We need 1,500 rear shields a year for a servo motor. The shield closes the housing and carries brake, rear bearing and resolver. Datum: housing joint face, rearward positive; 0° far side, 90° top.

- Housing: bore 176 H7, 9 deep, 2.5 O-ring; M8 on a 199 circle at 32.5, 147.5, 212.5, 327.5°; 5 mm dowel 44 far, 85 down. Outline 190 over 126 flats, R10 rebates, five grooves per flat, but none on the top flat at the joint.
- Brake at -42: three M6 on radius 66 at 30, 150, 270°; 155 N m; wires at radius 54.3, 0°.
- Steel bearing sleeve, 70 outside, from -45 to -19; 0.4 kN.
- Resolver carrier at -12: 64 pilot, three M5 on radius 41 at the brake's angles.
- Cover at +22: M5 on 199 at 57.5, 122.5, 237.5, 302.5°; O-ring 168 x 2.5, stretched to a 172 bore.
- A lead duct rests on a 153 diameter near the brake.
- Two plugs, together about 20 wide, pass rearward near 78°.

The brake's face lies 42 inside the joint, so the shield is a deep cup. Turned from solid it would be mostly chips; I cast it in A356 in a metal die, with 2° draft, and machine the fits.

The cup is 153 outside with an 8 thick floor. Three 16 wide ribs stand at 30, 150 and 270°, where the brake screws need depth for their threads. Pockets between them save metal.

The sleeve's seat is 69.9 H7, a shrink fit of about 0.1, so the steel stays tight when the aluminium warms. A 64 lip behind it stops the sleeve and centres the carrier; both are turned about one axis.

The register carries the O-ring in a 3.3 wide groove. The cover's ring lies in a 2 deep face groove. A slot of 21 x 30 opens the cup wall at 78° for the plugs, and a 13 hole passes the brake wires.

All four of the shield's flats are grooved, so the top grooves end at the housing's plain flat. They are 1 deep and stay 4.7 outside the cover's ring groove, so this only shows.

The part in CadQuery (millimetres):

```python
"""Rear shield."""

import math
import cadquery as cq

PITCH = {3: 0.5, 4: 0.7, 5: 0.8, 6: 1.0, 8: 1.25, 12: 1.75}  # ISO coarse threads
CLEAR = {3: 3.4, 4: 4.5, 5: 5.5, 6: 6.6, 8: 9.0}  # ISO 273 medium
LEAD_IN = 0.5
CAST_DRAFT = 2
POINT = math.tan(math.radians(31))  # height of a 118 degree drill point over its radius
BODY_W, FLAT_W, REBATE_R, EDGE_R = 190, 126, 10, 2
SHIELD_X = 420
COVER_X = 442
GROOVES, GROOVE_PITCH, GROOVE_R, GROOVE_DEPTH = 5, 23, 3.969, 1
LOBE_R, LOBE_ANGLE = 99.5, 57.5
REAR_ANGLES = [90 - LOBE_ANGLE, 90 + LOBE_ANGLE, 270 - LOBE_ANGLE, 270 + LOBE_ANGLE]
COVER_ANGLES = [LOBE_ANGLE, 180 - LOBE_ANGLE, 180 + LOBE_ANGLE, 360 - LOBE_ANGLE]
CBORE_D, CBORE_DEPTH = 14.5, 9
REGISTER_D = 176
REGISTER_L = 8.5
REGISTER_PLAY = 0.08
CORD_SQUEEZED = 2
CORD_GROOVE_W = 3.3
CORD_GROOVE_AT = 2.2
CORD_ROOT_D = REGISTER_D - 2 * CORD_SQUEEZED
DOWEL_AT = (44, -85)
DOWEL_LOOSE = 5.3
DOWEL_HOLE = 8
DUCT_R = 76.7
DUCT_PLAY = 0.2
CUP_X, CUP_D, CUP_BORE, CUP_FLOOR_X = 378, 2 * (DUCT_R - DUCT_PLAY), 140, 386  # the cup carries the end of the lead duct
SHIELD_HUB_D, SHIELD_HUB_X, SHIELD_RIB_X, SHIELD_RIB = 94, 408, 405, 16
SHIELD_MOUTH_D, SHIELD_STEP_X, SHIELD_LIP_D = 159, 424, 64
SLEEVE_D = 70
SLEEVE_L = 26
SLEEVE_PROUD = 3
SLEEVE_SHRINK = 0.1
SLEEVE_X = CUP_X - SLEEVE_PROUD
COVER_CORD_BORE, COVER_THREAD, COVER_DRILL = CORD_ROOT_D, 14, 18
THREE_ANGLES = (30, 150, 270)  # ribs, brake screws and carrier screws
CARRIER_SCREW_R = 41
CARRIER_THREAD = 13
CARRIER_DRILL = 17
PASSAGE, PASSAGE_R, PASSAGE_AT, PASSAGE_ANGLE, PASSAGE_X = (21, 30), 8, 70.5, 78, 392  # lets the two plugs through, from outside the cup to the room under the cover
BRAKE_SCREW_R, BRAKE_THREAD, BRAKE_DRILL = 66, 15, 20
BRAKE_LEAD_R, BRAKE_LEAD_HOLE = 54.3, 13  # the wires leave the back of the coil, through the body and the shield


def polar(r, angle):
    return r * math.cos(math.radians(angle)), r * math.sin(math.radians(angle))


def turned_by(point, angle):
    c, s = polar(1, angle)
    return point[0] * c - point[1] * s, point[0] * s + point[1] * c


def on_circle(r, angles):
    return [polar(r, a) for a in angles]


def round_piece(corners):
    """A round piece from its (radius, z) section."""
    return cq.Workplane("XZ").polyline(corners).close().revolve(360, (0, 0), (0, 1))


def drilled(d, depth):
    """The room of a blind drilled hole, from z = 0 downward."""
    return round_piece([(0, 0), (d / 2, 0), (d / 2, -depth), (0, -depth - d / 2 * POINT)])


def core_hole(d):
    return round(d - PITCH[d] + 0.001, 1)


def tapped(d, thread, depth):
    """The room of a blind tapped hole, from z = 0 downward."""
    r, core = d / 2, core_hole(d) / 2
    return round_piece([(0, 0), (r + 0.3, 0), (r, -0.3), (r, -thread), (core, -thread), (core, -depth),
                        (0, -depth - core * POINT)])


def above(z):
    """The workplane of a face at height z that looks up."""
    return cq.Workplane("XY", origin=(0, 0, z))


def under(z):
    """The workplane of a face at height z that looks down; a place (x, y) is (x, -y) on it."""
    return cq.Workplane(cq.Plane((0, 0, z), (1, 0, 0), (0, 0, -1)))


def looking_down(places):
    return [(x, -y) for x, y in places]


def cut_holes(body, plane, places, hole):
    tool = hole.val()
    return body.copyWorkplane(plane).pushPoints(places).cutEach(lambda loc: tool.moved(loc), True)


def groove_offsets():
    return [(k - (GROOVES - 1) / 2) * GROOVE_PITCH for k in range(GROOVES)]


def register_corners(face, way):
    """The spigot that enters the housing, with its O-ring groove, from the joint face outward."""
    r, root = (REGISTER_D - REGISTER_PLAY) / 2, CORD_ROOT_D / 2
    steps = [(r, 0), (r, CORD_GROOVE_AT), (root, CORD_GROOVE_AT), (root, CORD_GROOVE_AT + CORD_GROOVE_W),
             (r, CORD_GROOVE_AT + CORD_GROOVE_W), (r, REGISTER_L - 1), (r - 1, REGISTER_L)]
    return [(radius, face + way * z) for radius, z in steps]


def ribbed_pockets(hub, outside, rib, angles, top, floor):
    """Cast pockets round a hub, parted by ribs at the angles."""
    plan = (
        cq.Sketch()
        .circle(outside / 2)
        .circle(hub / 2, mode="s")
        .parray(outside / 2, 0, 360, len(angles))
        .rect(outside - hub / 2, rib, mode="s")
        .reset()
        .vertices()
        .fillet(5)
        .reset()
    )
    return (
        above(top)
        .transformed(rotate=(0, 0, angles[0]))
        .placeSketch(plan)
        .extrude(floor - top, taper=CAST_DRAFT)
        .faces("<Z")
        .edges()
        .fillet(3)
    )


def shield_bore():
    """From the cup's face through the sleeve's seat (H7) and the carrier's pilot, with z = 0 at the joint face."""
    face, floor, hub = CUP_X - SHIELD_X, SLEEVE_X + SLEEVE_L - SHIELD_X, SHIELD_HUB_X - SHIELD_X
    seat, lip = (SLEEVE_D - SLEEVE_SHRINK) / 2, SHIELD_LIP_D / 2
    return [(seat + 1, face), (seat, face + 1), (seat, floor), (lip, floor), (lip, hub - LEAD_IN), (lip + LEAD_IN, hub)]


def shield_outside():
    """From the joint face over the register to the face that carries the brake."""
    face = CUP_X - SHIELD_X
    return [*register_corners(0, -1), (CUP_D / 2, -REGISTER_L), (CUP_D / 2, face + 1), (CUP_D / 2 - 1, face)]


def round_edge(body, r, radius):
    """Fillet the circular edge of radius r."""
    return body.edges("%CIRCLE").filter(lambda e: abs(e.radius() - r) < 0.01).fillet(radius)


def shield_room():
    """The cast room behind the shield: mouth, cup, and three pockets between the ribs."""
    lean = math.tan(math.radians(CAST_DRAFT))
    hub, top, step, rib = (x - SHIELD_X for x in (SHIELD_HUB_X, COVER_X + 3, SHIELD_STEP_X, SHIELD_RIB_X))
    mouth, cup, boss = SHIELD_MOUTH_D / 2, CUP_BORE / 2, SHIELD_HUB_D / 2
    cup_top = cup + (step - rib) * lean
    room = round_piece([(0, hub), (boss - (hub - rib) * lean, hub), (boss, rib), (cup, rib), (cup_top, step),
                        (mouth, step), (mouth + (top - step) * lean, top), (0, top)])
    room = round_edge(room, cup_top, 2)
    room = round_edge(room, mouth, 3)
    return room.union(ribbed_pockets(SHIELD_HUB_D, CUP_BORE, SHIELD_RIB, THREE_ANGLES, rib, CUP_FLOOR_X - SHIELD_X))


back, face, hub = COVER_X - SHIELD_X, CUP_X - SHIELD_X, SHIELD_HUB_X - SHIELD_X

# The cross of the housing: four flats and four rounded rebates
shield = (
    cq.Workplane("XY")
    .rect(BODY_W, FLAT_W)
    .extrude(back)
    .union(cq.Workplane("XY").rect(FLAT_W, BODY_W).extrude(back))
    .edges("|Z and (>X or <X or >Y or <Y)")
    .fillet(EDGE_R)
)
inner = FLAT_W / 2 + 1
shield = (
    shield.edges("|Z")
    .edges(cq.selectors.BoxSelector((-inner, -inner, -1), (inner, inner, back + 1)))
    .fillet(REBATE_R)
)
groove_places = [turned_by((BODY_W / 2 - GROOVE_DEPTH + GROOVE_R, y), 90 * k) for k in range(4) for y in groove_offsets()]
shield = shield.cut(cq.Workplane("XY").pushPoints(groove_places).circle(GROOVE_R).extrude(back))

shield = (
    shield.union(round_piece([(0, 0), *shield_outside(), (0, face)]))
    .cut(shield_room())
    .cut(round_piece([(0, face), *shield_bore(), (0, hub)]))
    .cut(
        above(back - CORD_SQUEEZED)
        .circle(COVER_CORD_BORE / 2 + CORD_GROOVE_W)
        .circle(COVER_CORD_BORE / 2)
        .extrude(CORD_SQUEEZED)
    )
)

shield = (
    shield.copyWorkplane(above(back))
    .pushPoints(on_circle(LOBE_R, REAR_ANGLES))
    .cboreHole(CLEAR[8], CBORE_D, CBORE_DEPTH)
)
shield = cut_holes(shield, above(back), on_circle(LOBE_R, COVER_ANGLES), tapped(5, COVER_THREAD, COVER_DRILL))
shield = cut_holes(shield, above(hub), on_circle(CARRIER_SCREW_R, THREE_ANGLES), tapped(5, CARRIER_THREAD, CARRIER_DRILL))
shield = cut_holes(shield, under(face), looking_down(on_circle(BRAKE_SCREW_R, THREE_ANGLES)), tapped(6, BRAKE_THREAD, BRAKE_DRILL))
shield = cut_holes(shield, under(0), looking_down([DOWEL_AT]), drilled(DOWEL_LOOSE, DOWEL_HOLE))

passage = (
    cq.Workplane("XY")
    .box(*PASSAGE, COVER_X - PASSAGE_X, centered=(True, True, False))
    .edges("|Z")
    .fillet(PASSAGE_R)
    .translate((PASSAGE_AT, 0, PASSAGE_X - SHIELD_X))
    .rotate((0, 0, 0), (0, 0, 1), PASSAGE_ANGLE)
)
shield = shield.cut(passage)

shield = (
    shield.copyWorkplane(under(face))
    .pushPoints([(BRAKE_LEAD_R, 0)])
    .hole(BRAKE_LEAD_HOLE, CUP_FLOOR_X - CUP_X + 4)
)

result = shield
```
